Stones fall on two bent hose ends at the side of a grab's column, and a cover is wanted over them. It mounts on the upright outer face of a 15 mm plate. Measured from that plate's lower edge, an M10 thread lies 46 mm up and a 6 mm spring pin 22 mm up, both on the middle line. The hose ends have 14 mm tubes at 40 mm centres. They rise 8 mm in front of the mounting face and bend back under the plate's edge, starting about 55 mm below it. Their nuts reach about 21 mm in front of the face. Driver and weather will treat the cover roughly; 30 a year are needed.

A bent strip does this without welding. It lies flat on the mounting plate, slopes outward just below the plate's edge, and then hangs straight down. There its inner face stands 28 mm in front of the mounting face, about 7 mm clear of the nuts. It ends 66 mm below the plate's edge, past the start of the hose ends' bends. At 56 mm wide it covers both tubes, which span 54 mm.

The strip is 4 mm S355, cut and bent to an inside radius of 8 mm, twice its thickness, and painted. An 11 mm hole takes the M10 screw. One screw alone would let a knock turn the cover, so a 6.4 mm hole below it fits over the spring pin. The open sides let mud fall out.

The part in FreeCAD (millimetres):

```python
"""Hose shield: y points up and x outward; the mounting plate's lower edge lies at y = 912, its outer face at x = -2."""

import math

import FreeCAD as App
import Part
from FreeCAD import Vector

SHIELD_T, SHIELD_W, SHIELD_BEND, SHIELD_SCREW_Z, SHIELD_LINE = 4, 56, 8, 958, [(0, 976), (0, 910), (28, 872), (28, 846)]
SHIELD_PIN_HOLE = 6.4
SHIELD_PIN_Z = 934

# Section of a plate bent along its middle line
(x0, top), (_, y0), (x1, y1), (_, bottom) = SHIELD_LINE
half = SHIELD_T / 2
miter = half * math.tan(math.atan2(x1 - x0, y0 - y1) / 2)

inner = [Vector(x0 + half, y0 + miter, 0), Vector(x1 - half, y1 - miter, 0)]
outer = [Vector(x0 - half, y0 - miter, 0), Vector(x1 + half, y1 + miter, 0)]


def corners(shape, points):
    return [min(shape.Edges, key=lambda e: e.CenterOfMass.distanceToPoint(p)) for p in points]


section = Part.Face(Part.makePolygon([
    Vector(x0 + half, top, 0),
    inner[0],
    outer[1],
    Vector(x1 + half, bottom, 0),
    Vector(x1 - half, bottom, 0),
    inner[1],
    outer[0],
    Vector(x0 - half, top, 0),
    Vector(x0 + half, top, 0),
]))
section.translate(Vector(0, 0, -SHIELD_W / 2))

shield = section.extrude(Vector(0, 0, SHIELD_W))
shield = shield.makeFillet(SHIELD_BEND, corners(shield, inner))
shield = shield.makeFillet(SHIELD_BEND + SHIELD_T, corners(shield, outer))

shield = shield.cut(Part.makeCylinder(5.5, 2 * SHIELD_T, Vector(x0 - SHIELD_T, SHIELD_SCREW_Z, 0), Vector(1, 0, 0)))
shield = shield.cut(Part.makeCylinder(SHIELD_PIN_HOLE / 2, 2 * SHIELD_T, Vector(x0 - SHIELD_T, SHIELD_PIN_Z, 0), Vector(1, 0, 0)))

result = shield
Part.show(result)
```
